Design the part that clamps the diaphragm of a gas valve, through a loose steel bonnet, and carries the air drive on top. When the drive is unscrewed, the clamp must stay tight. Zero height is the bonnet's upper face.

1. The bonnet is 21.3 mm across at that face, with a 10 mm hub rising to +1.6 mm. Press it with at least 13 kN at 35 N m, applied from above with a 1 inch socket.
2. The valve body offers a male 1-28 UN thread from −7.8 to −2 mm. Its block begins at −9.8 mm.
3. The drive has a male 11/16-24 UNEF thread from +2.2 to +9.7 mm and seats at +11.7 mm, at 10 N m.
4. A 0.8 mm washer and a 3 mm bracket, both with 22 mm bores, lie on this part from +7.4 mm. The bracket must turn, with 0.5 mm free above it, and may be pushed with 100 N, 55 mm higher up.
5. The space over the bonnet must vent to the room for leak tests.
6. It runs at 120 °C and is baked at 200 °C. We build 5,000 valves a year, with one in each.

Two separate threads let the drive come off while the clamp stays. With a PTFE film inside and a friction of 0.10, 35 N m gives 35,000 / (0.14 + 0.10 × 24.2) = 13.7 kN.

The skirt is 28.4 mm outside and 25.6 mm in its thread relief, so 1.4 mm of wall carries that pull. Should friction fall to 0.05, the pull reaches 26 kN and the mean stress 26,000 / 119 = 219 MPa. Annealed 316 yields at about 205 MPa, so the nut is turned from strain-hardened bar of at least 450 MPa. The thread also bends and spreads the skirt, so torque and coating still need control.

The six flats, 25.4 mm across, sit above the skirt. Lower down they would break into the 25.6 mm relief.

A 21.7 mm hub centres washer and bracket. It is 4.3 mm high, their 3.8 mm plus the free 0.5 mm, so the drive seats on the hub and never jams the bracket. A 1.2 mm hole vents the 18 mm recess over the bonnet.

The model, in CadQuery:

```python
"""Bonnet nut, from its underside, which lies 8 mm below the bonnet's upper face."""

from math import cos, radians
import cadquery as cq

BREAK = 0.3
BOSS_THREAD = 25.4, 0.907  # 1-28 UN
SPIGOT_THREAD = 17.46, 1.058  # 11/16-24 UNEF
RELIEF_W = 2
NUT_D, NUT_H = 28.4, 15.4
NUT_AF, NUT_FLATS_H = 25.4, 5.6  # for a 1 inch socket
NUT_DEEP, NUT_RELIEF_D, NUT_ROOM_D, NUT_ROOM_H = 8, 25.6, 18, 2.2
VENT_D = 1.2
NUT_VENT_Z = 9.4
HUB_D = 21.7
RING_GAP = 0.5
WASHER_T = 0.8
SHEET = 3
NUT_TOP = NUT_H + WASHER_T + SHEET + RING_GAP


def rod(d, z0, z1):
    return cq.Workplane("XY", origin=(0, 0, z0)).circle(d / 2).extrude(z1 - z0)


nut = (
    rod(NUT_D, 0, NUT_H)
    .faces(">Z").edges().chamfer(BREAK)
    .union(rod(HUB_D, NUT_H, NUT_TOP))
    .cut(rod(BOSS_THREAD[0], 0, NUT_DEEP))
    .cut(rod(NUT_RELIEF_D, NUT_DEEP - RELIEF_W, NUT_DEEP))
    .cut(rod(NUT_ROOM_D, NUT_DEEP, NUT_DEEP + NUT_ROOM_H))
    .cut(rod(SPIGOT_THREAD[0], NUT_DEEP, NUT_TOP))
    .faces("<Z or >Z").edges().chamfer(BREAK)
)

flats = (
    cq.Workplane("XY", origin=(0, 0, NUT_H))
    .circle(NUT_D)
    .polygon(6, NUT_AF / cos(radians(30)))
    .extrude(-NUT_FLATS_H)
)
vent = cq.Workplane("YZ", origin=(0, 0, NUT_VENT_Z)).circle(VENT_D / 2).extrude(-NUT_D)

result = nut.cut(flats).cut(vent)
```
